- Front handle of a bench hand plane, gripped in the palm. It takes 150 N of pressure.
- Datum: the floor of its round seat in the iron body. The seat is 31 mm in diameter and 2 mm deep, inside a cast ring about 35 mm across.
- A boss 12 mm in diameter rises 12 mm from the middle of the seat.
- A 5.56 mm threaded rod stands on the axis, its top 57.5 mm above the datum.
- A round nut, 11.1 mm in diameter and 17 mm long with 10.5 mm of thread, draws the handle down with up to 800 N. It should end level with the top.
- Workshop air, damp and dry by season.
- 8,000 a year.

The handle is a column squeezed by its rod, so I turn it from rosewood with the grain along the axis and varnish it. The foot is a 30.6 mm spigot in the 31 mm seat. It is 2.3 mm long, so the wood stands on the seat's floor and the wider bead above stays 0.3 mm clear of the ring.

A recess of 14 × 13 mm clears the boss. Above it a 7 mm bore passes the rod, and an 11.3 mm counterbore, 17 mm deep, sinks the nut. With the knob 66 mm high, the nut sits at 49 mm and takes 8.5 mm of thread, which leaves 2 mm to tighten.

The ball is 44.5 mm across to fill the palm. The neck narrows to about 21 mm for the fingers. Around the bore that leaves 7 mm of wood, and 800 N puts under 3 MPa on it.

The model, in FreeCAD:

```python
"""Knob."""

import math

import FreeCAD as App
import Part
from FreeCAD import Vector

RING_TOP = 7
KNOB_SEAT_D = 31
KNOB_SEAT_Z = 5
KNOB_H, KNOB_D, KNOB_FOOT_D = 66, 44.5, 33
NUT_L = 17
NUT_BORE = 11.3
HANDLE_BORE = 7
KNOB_RECESS = (14, 13)


def corner_arc(before, corner, after, radius):
    """Arc that rounds a corner, tangent to both of its sides."""
    a = (before - corner).normalize()
    b = (after - corner).normalize()
    half = a.getAngle(b) / 2
    length = radius / math.tan(half)
    middle = corner + (a + b).normalize() * (radius / math.sin(half) - radius)
    return Part.Arc(corner + a * length, middle, corner + b * length)


def knob_profile():
    """From the foot in its ring, through bead, neck and ball, to the top."""
    spigot, step = KNOB_SEAT_D / 2 - 0.2, RING_TOP - KNOB_SEAT_Z + 0.3
    corners = [(KNOB_FOOT_D / 2, 8), (7, 19.5), (KNOB_D / 2, 38.5), (KNOB_D / 2, KNOB_H)]
    foot = [Vector(x, 0, z) for x, z in [(0, 0), (spigot, 0), (spigot, step), (KNOB_FOOT_D / 2, step + 1)]]
    top = Vector(0, 0, KNOB_H)
    points = [foot[-1]] + [Vector(x, 0, z) for x, z in corners] + [top]

    edges = [Part.makeLine(p, q) for p, q in zip(foot, foot[1:])]
    end = foot[-1]
    for before, corner, after, radius in zip(points, points[1:], points[2:], [4, 12, 28, 17]):
        arc = corner_arc(before, corner, after, radius)
        edges += [Part.makeLine(end, arc.StartPoint), arc.toShape()]
        end = arc.EndPoint
    edges += [Part.makeLine(end, top), Part.makeLine(top, foot[0])]
    return Part.Face(Part.Wire(edges))


knob = knob_profile().revolve(Vector(0, 0, 0), Vector(0, 0, 1), 360)
knob = knob.cut(Part.makeCylinder(HANDLE_BORE / 2, KNOB_H))
knob = knob.cut(Part.makeCylinder(NUT_BORE / 2, NUT_L, Vector(0, 0, KNOB_H - NUT_L)))
knob = knob.cut(Part.makeCylinder(KNOB_RECESS[0] / 2, KNOB_RECESS[1]))

result = knob
Part.show(result)
```
